- Caps one end of a suspension pivot pin, so that the pin can't work its way out of the arm.
- The pin is 19.95 across and ends 0.5 beyond the arm's eye.
- Eye: 42 outside. Its bore holds a bush of 30, and its mouth is chamfered to 31.
- An M10 x 20 button screw, head 17.5, enters the pin's end on its axis. It needs at least 15 mm of thread.
- The arm's thrust goes elsewhere; the washer only meets the eye if the pin moves.
- Visible from outside; road splash.
- The yearly need is 960.

It must reach past the eye's chamfered mouth, 31 across, to meet solid metal. A stock wide M10 washer is 30 across and would only touch the bush, so this one is made: 34 outside, which still overlaps the eye when the washer sits off-centre in its 11 mm hole.

It is 4 thick. That leaves 16 mm of the screw in the pin, and it is stiff enough to need no second washer under the head.

With 960 a year of a plain round shape, bar turning is the obvious way: free-cutting steel, drilled, turned and parted off in one go. The outer rim has a 1 mm chamfer on the visible side. Tumbling takes off the burrs, and zinc keeps off rust.

The model, in build123d:

```python
"""Pin washer."""

from build123d import *

PIN_WASHER = (34, 4)
X, Y, Z = Vector(1, 0, 0), Vector(0, 1, 0), Vector(0, 0, 1)
BOTTOM = (Align.CENTER, Align.CENTER, Align.MIN)
CLEARANCE = {3: 3.4, 4: 4.5, 5: 5.5, 6: 6.6, 8: 9, 10: 11, 12: 13.5}


def plane(origin=(0, 0, 0), z=Z, x=None):
    """A plane through origin that faces z."""
    z = Vector(z).normalized()
    return Plane(origin=origin, z_dir=z, x_dir=x if x is not None else X - z * z.X if abs(z.X) < 0.9 else Y - z * z.Y)


def at(origin=(0, 0, 0), z=Z, x=None):
    return Location(plane(origin, z, x))


def bosses(points, way, d, length, mode=Mode.ADD):
    """Cylinders that start at the points and run along way."""
    with Locations(*(at(p, way) for p in points)):
        Cylinder(d / 2, length, align=BOTTOM, mode=mode)


def holes(points, way, d, depth):
    bosses(points, way, d, depth, Mode.SUBTRACT)


def outline(points, radii=None):
    """A sketch through the points; radii rounds the corners of those numbers."""
    with BuildSketch() as sketch:
        Polygon(*points, align=None)
        for k, r in (radii or {}).items():
            fillet(sketch.vertices().sort_by_distance((*points[k], 0))[0], r)
    return sketch.sketch


def lathe(points, radii=None, mode=Mode.ADD):
    """Revolves a (radius, z) outline about Z."""
    revolve(Plane.XZ * outline(points, radii), Axis.Z, mode=mode)


WASHER = [(PIN_WASHER[0] / 2, 0), (PIN_WASHER[0] / 2, PIN_WASHER[1] - 1), (PIN_WASHER[0] / 2 - 1, PIN_WASHER[1])]

with BuildPart() as washer:
    lathe([(0, 0), *WASHER, (0, PIN_WASHER[1])])
    holes([(0, 0, 0)], Z, CLEARANCE[10], PIN_WASHER[1])

result = washer.part
```
